- Keeps liquid off a circuit board inside a bench centrifuge. Drips come through a window in the case above.
- Datum, mm: tops of two fixed posts, z=0, at (±53,−20), with pilot holes for 2.9 screws.
- Drips fall from an edge 24 above, between x=±15, at y about −10.
- Circuit board: x ±48, y ±29, top face at z=−12.9.
- Drains in the floor below: slots 3 wide over y ±14, at x=55 to 58 and 61 to 64, on both sides.
- Room above: up to z=11, where another part begins.
- A few millilitres at a time, water or 70% alcohol.
- 3,000 a year, fitted by hand from above.

Liquid that lands near the middle has to travel past the board's ends at x=±48 before it may fall. A shallow open channel does this: 116 long, 28 wide and 6 high, moulded in ABS with walls of 1.8.

The floor is 3 thick in the middle and 1.8 at the ends, so it falls 1.2 each way and needs no tilt in the mounting. The ends are open. Under each, a drip edge 1.5 deep stops liquid from creeping back along the underside. It spans x=56.5 to 58, straight above the inner drain slot.

The drips land 2 inside the nearer long wall. Two ears outside that wall reach the posts, which keeps the screws out of the wet channel.

The part in FreeCAD (millimetres):

```python
"""Gutter."""

import math
import FreeCAD as App
import Part
from FreeCAD import Vector

WALL = 3
DRAFT = 0.6
GUARD_POST = 53
GUTTER = (116, 28, 6)
GUTTER_T = 1.8
GUTTER_EAR = -20
CLEAR = 3.2


def tan(degrees):
    return math.tan(math.radians(degrees))


def rib(x0, x1, y0, y1, root, tip, draft=DRAFT):
    """A block along z, of these sizes at its tip and wider toward its root."""
    grow = abs(tip - root) * tan(draft)
    ends = []
    for z, g in ((root, grow), (tip, 0)):
        ends.append(Part.makePolygon([
            Vector(x0 - g, y0 - g, z),
            Vector(x1 + g, y0 - g, z),
            Vector(x1 + g, y1 + g, z),
            Vector(x0 - g, y1 + g, z),
            Vector(x0 - g, y0 - g, z),
        ]))
    return Part.makeLoft(ends, True, True)


def ear(x):
    """A round-ended ear with a screw hole, reaching into the gutter's wall."""
    y = GUTTER_EAR
    left, right = Vector(x - 4, y, 0), Vector(x + 4, y, 0)
    back_right, back_left = Vector(x + 4, y + 7, 0), Vector(x - 4, y + 7, 0)
    outline = Part.Wire([
        Part.Arc(left, Vector(x, y - 4, 0), right).toShape(),
        Part.makeLine(right, back_right),
        Part.makeLine(back_right, back_left),
        Part.makeLine(back_left, left),
    ])
    plate = Part.Face(outline).extrude(Vector(0, 0, GUTTER_T))
    return plate.cut(Part.makeCylinder(CLEAR / 2, GUTTER_T + 2, Vector(x, y, -1)))


# A roof over the drive board, which leads what drips through the latch's window to the base's drains
length, width, high = GUTTER
gutter = rib(-length / 2, length / 2, -width / 2, width / 2, 0, high)
gutter = gutter.cut(rib(-length, length, GUTTER_T - width / 2, width / 2 - GUTTER_T, high, GUTTER_T))

# the floor falls to both ends
y = 1 - width / 2
profile = Part.makePolygon([
    Vector(-length / 2, y, GUTTER_T),
    Vector(length / 2, y, GUTTER_T),
    Vector(0, y, WALL),
    Vector(-length / 2, y, GUTTER_T),
])
floor = Part.Face(profile).extrude(Vector(0, width - 2, 0))

# drip edges
drips = [Part.makeBox(1.5, width, 1.5, Vector(x, -width / 2, -1.5)) for x in (-length / 2, length / 2 - 1.5)]

ears = [ear(x) for x in (-GUARD_POST, GUARD_POST)]

result = gutter.multiFuse([floor] + drips + ears).removeSplitter()
Part.show(result)
```
